On this dispenser the dose is set by sliding a clamp along a slot in the sleeve. The pointer is the clamp's outer half and shows the setting. Take the clamping screw's axis and the sleeve's flat outer face as datum.

- Sleeve: wall 2 mm thick, flat 9.9 mm wide, upright slot 4.4 mm wide. At the largest dose the slot ends 5 mm below the axis; the pointer must stop there after 0.3 mm of overrun.
- Scale: lines 1.26 mm apart begin 8.6 mm to the left.
- Inner clamp half: lies against the wall's inside, and its own tongue fills the slot from 4.9 mm above the axis.
- Screw: M4, ending 12 mm out. A Ø11.5 knob bears on the pointer and needs 9 mm of that thread.

Tightening takes about 120 N·mm. The part sees splashes of reagent and 121 °C in the autoclave. Make 20,000 a year.

The pointer has to read to one line in 1.26 mm and stay straight while the knob is turned against it. It is a small PP moulding, which bears splashes and the autoclave.

Two tongues, 4.2 mm wide, run in the slot above and below the screw. Their ends are 9.4 mm apart, so 0.2 mm of play lets the tip, 8.8 mm from the axis, move only about 8.8·0.2/9.4 = 0.2 mm. They also take the knob's torque, at most 120/9.4 = 13 N each. The lower one ends 4.7 mm down and meets the slot's end after the 0.3 mm overrun.

The tongues are 1.9 mm deep and stay within the 2 mm wall. They cannot touch the inner clamp half there, so the clamp grips the wall.

The body is 3 mm thick, which leaves the knob its 9 mm of thread. It is round, 13.6 mm across, so the knob bears fully, with one point drawn out to the scale.

The model, in build123d:

```python
"""Pointer."""

from math import sqrt
from build123d import *

PLAY = 0.2  # in all, between the tongues and the slot's two sides
SLOT_W = 4.4
POINTER_R, POINTER_TIP, POINTER_T = 6.8, 8.8, 3
TONGUE_W = SLOT_W - PLAY
TONGUE_H = 1.9
TONGUE_DOWN = 4.7
SCREW_D = 4


def bar(xs, ys, zs):
    return Solid.make_box(*(abs(b - a) for a, b in (xs, ys, zs)), Plane((min(xs), min(ys), min(zs))))


with BuildPart() as pointer:
    with BuildSketch():
        with BuildLine():
            x = -POINTER_R**2 / POINTER_TIP
            y = sqrt(POINTER_R**2 - x**2)
            ThreePointArc((x, -y), (POINTER_R, 0), (x, y))
            Polyline((x, y), (-POINTER_TIP, 0), (x, -y))
        make_face()
    extrude(amount=POINTER_T, dir=(0, 0, 1), taper=8)
    add([bar((-TONGUE_W / 2, TONGUE_W / 2), (way * 3, way * TONGUE_DOWN), (-TONGUE_H, 0)) for way in (1, -1)])
    Hole(SCREW_D / 2 + 0.1)

result = pointer.part
```
